Grass has to enter the front of a mower deck while stones stay in. Design the flexible curtain that hangs there.

Datum: the middle of three M6 threads in the outer face of the deck's front lip. The other two are 140 mm to each side, at the same height. The lip is 381 mm wide and ends 11.5 mm below the threads. The deck's side skirts end 17 mm behind its outer face, 375 mm apart, and reach lower than the lip. A steel strip 22 mm high, centred on the threads, clamps the curtain to the lip.

Behind the lip's outer face, 70 mm away, the knives sweep past, between 46 and 51 mm below the threads. The curtain must never reach them when grass pushes it back. At the lowest cut the threads are 86 mm above the ground.

It drags through wet grass and grit all day. One per machine, 200 a year.

It must bend for every tuft and spring back, so I choose 4 mm natural rubber sheet, cut by laser with no tool.

Length is the main decision. Pushed back, a flap swings about the lip's lower edge, 78 mm from the knives. I let it hang 64.5 mm below that edge, which keeps it 13 mm short of them. Its end then lies 25 mm below the knives and, at the lowest cut, 10 mm above the ground.

Five slits, 4 mm wide, divide it into six flaps, so a clump lifts only the flaps it meets. They stop 10 mm below the clamping strip, and their round ends resist tearing.

The sheet is 370 mm wide with three 6.6 mm holes, and I ask the clamping strip's designer for the same width. At 340 mm, about 20 mm of the lip would be uncovered at each end, and a stone off the knives could fly out through either gap. The end flaps swing back 2.5 mm clear of the skirts; at the lip's full width they would catch on them.

The sheet can't shut the 17 mm between itself and each skirt's front end, and a small stone can fly out sideways there. I ask the skirts' designer for a 3 mm steel tab on each end, running 16 mm straight ahead and notched round the lip, so that the flaps still pass between the two. Until the tabs are on, the deck does not keep stones in. The ends remain the place to watch in the thrown-stone test.

The model, in CadQuery:

```python
"""Front curtain. About its middle bolt; slit into flaps."""

import cadquery as cq

CLEAR = {3: 3.4, 4: 4.5, 5: 5.5, 6: 6.6, 8: 9, 10: 11, 12: 13.5, 16: 17.5}  # clearance holes
SKIRT_BOTTOM = 70
HOLDER_BOLT_Z = 131
CURTAIN_HALF, CURTAIN_T, CURTAIN_BOLT_PITCH = 185, 4, 140  # the end flaps swing back between the skirts, 375 apart

CURTAIN_BOLTS = [k * CURTAIN_BOLT_PITCH for k in range(-1, 2)]

low = SKIRT_BOTTOM - 15 - HOLDER_BOLT_Z
curtain = (
    cq.Workplane("XY")
    .center(0, (low + 11) / 2)
    .rect(2 * CURTAIN_HALF, 11 - low)
    .extrude(CURTAIN_T)
    .edges("|Z")
    .fillet(2)
    .faces(">Z")
    .workplane(origin=(0, 0, 0))
    .pushPoints([(x, 0) for x in CURTAIN_BOLTS])
    .hole(CLEAR[6])
    .faces(">Z")
    .workplane(origin=(0, low, 0))
    .rarray(CURTAIN_HALF / 3, 1, 5, 1)
    .slot2D(110, 4, 90)
    .cutThruAll()
)

result = curtain
```
